- Pushes a sliding plate up and down from a swinging crank, in a breaker handle.
- Datum: the crank face that looks toward the slider.
- Crank: 3 mm plate with a 6.1 mm hole; the joint is permanent.
- Slider: 2.5 mm steel plate, from 2.25 to 4.75 mm off the datum, with a 6.2 mm wide cross slot in which the pin runs sideways.
- The breaker's toggle passes 6.75 mm off the datum and rises up to 0.7 mm as it leans.
- Load: 700 N across the pin, at the slider.
- Greased sliding contact, indoors.
- 20,000 needed yearly.

This pin needs a hard running surface and a soft end that can be riveted. Low-carbon C10C gives both: the runner is case-hardened and the tail is left soft. Heading suits the plain stepped shape and wastes no bar.

The runner is 6 mm in diameter, which leaves 0.2 mm in the slot. It ends 5.75 mm from the crank, so it passes right through the slider and stays clear of the toggle.

A 10 mm collar, 1.5 mm thick, seats on the crank and steadies the pin against tipping. It stops 0.75 mm short of the slider. Where the tail enters the crank the load has a 3.5 mm lever: 700 × 3.5 / 21.2 = 116 MPa in bending, even without the collar's help. The 6 mm tail passes through the crank and is riveted to a 9 mm head.

The model, in FreeCAD:

```python
"""Crank pin."""

import FreeCAD as App
import Part
from FreeCAD import Vector

BUSH_L = 10
HUB_PLAY = 0.25
CRANK_T = 3
CRANK_Z = -BUSH_L - HUB_PLAY
RUNNER_D = 6
PIN_COLLAR, PIN_TAIL, PIN_HEAD = (10, 1.5), 6, (9, 1.8)
SLIDER_Z = -18


def stepped(z, *steps):
    """A round piece of (diameter, length) steps that run back from z."""
    pieces = []
    for d, length in steps:
        z -= length
        pieces.append(Part.makeCylinder(d / 2, length, Vector(0, 0, z)))
    return pieces[0].multiFuse(pieces[1:]).removeSplitter()


def rivet_tail(d, grip, head, staked):
    return [(d, grip), head] if staked else [(d, grip + head[1] * (head[0] / d) ** 2)]


def crank_pin(staked=True):
    """z = 0 is the shoulder on the crank; the tail points to -z."""
    length = CRANK_Z - CRANK_T - SLIDER_Z + 1
    return stepped(length, (RUNNER_D, length - PIN_COLLAR[1]), PIN_COLLAR, *rivet_tail(PIN_TAIL, CRANK_T, PIN_HEAD, staked))


staked = True

result = crank_pin(staked)
Part.show(result)
```
